A carriage that an operator raises by handwheel holds cases down from above. Its two side plates, 10 mm thick, stand 890 mm apart, and two identical cross members join them. Measure from the member's middle and from the plates' top edge. Each plate has two 9 mm holes, 26 mm either side of the member's middle and 10 below the edge. Two hold-down rails, 10 mm plates on edge, run at 100 mm left and right of centre. Their tops are 20 below the datum edge, with M6 threads 50 mm apart. Folding rods hang under one member in blocks at 320 mm left and right, with screws 48 mm apart across the machine. A full case may push up with 200 N. Make 40 a year.

The space between the plates' top edge and the rails is 20 mm, so a flat bar of 80 by 20 mm fills it exactly. I saw it to 890 mm from aluminium. Each bar weighs 3.8 kg, where steel would weigh 11 kg, and the operator lifts both by hand.

Under 200 N at the middle, a bar that is only supported at its ends sags 200 × 890³ / (48 × 69,000 × 53,300) = 0.8 mm. That is little for cardboard, and the screwed ends make it less.

Two M8 threads in each end, 52 mm apart, keep the carriage square. Four 6.6 mm holes take the rails' screws from above. Four M6 threads for the folding rods' blocks go right through. Only one bar uses those, but one drilling pattern saves a second kind of piece.

Nothing can be screwed to a plain sawn bar, so the model drills all twelve holes:
- in each end, two M8 threads 12.5 mm deep, 26 mm either side of the middle and 10 below the top;
- 6.6 mm holes through the bar at 100 mm left and right of centre, 25 mm either side of its long centreline;
- M6 threads through the bar on that centreline, at 296 and 344 mm left and right.

The model, in CadQuery:

```python
"""Carriage cross bar."""

from math import radians, tan
import cadquery as cq

PITCH = {8: 1.25}
HANGER_X = 410
HANGER = 60
TOP_SIDE_X = HANGER_X + HANGER / 2 + 5
FLAT_W, FLAT_T = 80, 20


def pm(half, middle=0):
    return (middle - half, middle + half)


def blind_thread(d, depth):
    """A drill along +x from the origin, for a blind threaded hole."""
    core, bottom = (d - PITCH[d]) / 2, depth + 3 * PITCH[d]
    profile = [
        (0, 0),
        (0, d / 2),
        (depth, d / 2),
        (depth, core),
        (bottom, core),
        (bottom + core / tan(radians(59)), 0),
    ]
    return cq.Workplane("XY").polyline(profile).close().revolve(360, (0, 0, 0), (1, 0, 0))


def make_carriage_cross_bar():
    """Carries the hold-down rails between the side plates."""
    bar = cq.Workplane("XY").rect(2 * TOP_SIDE_X, FLAT_W).extrude(-FLAT_T)

    # A thread is drawn at its outer diameter
    # side plates
    for y in pm(26):
        drill = blind_thread(8, 12.5).translate((-TOP_SIDE_X, y, -FLAT_T / 2))
        bar = bar.cut(drill).cut(drill.mirror("YZ"))

    top = cq.Workplane("XY").add(bar.val())
    return (
        top
        .rarray(200, 50, 2, 2).hole(6.6)  # hold-down rails
        .pushPoints([(x, 0) for side in (-1, 1) for x in pm(24, side * 320)]).hole(6)  # folding rods' blocks
    )


result = make_carriage_cross_bar()
```
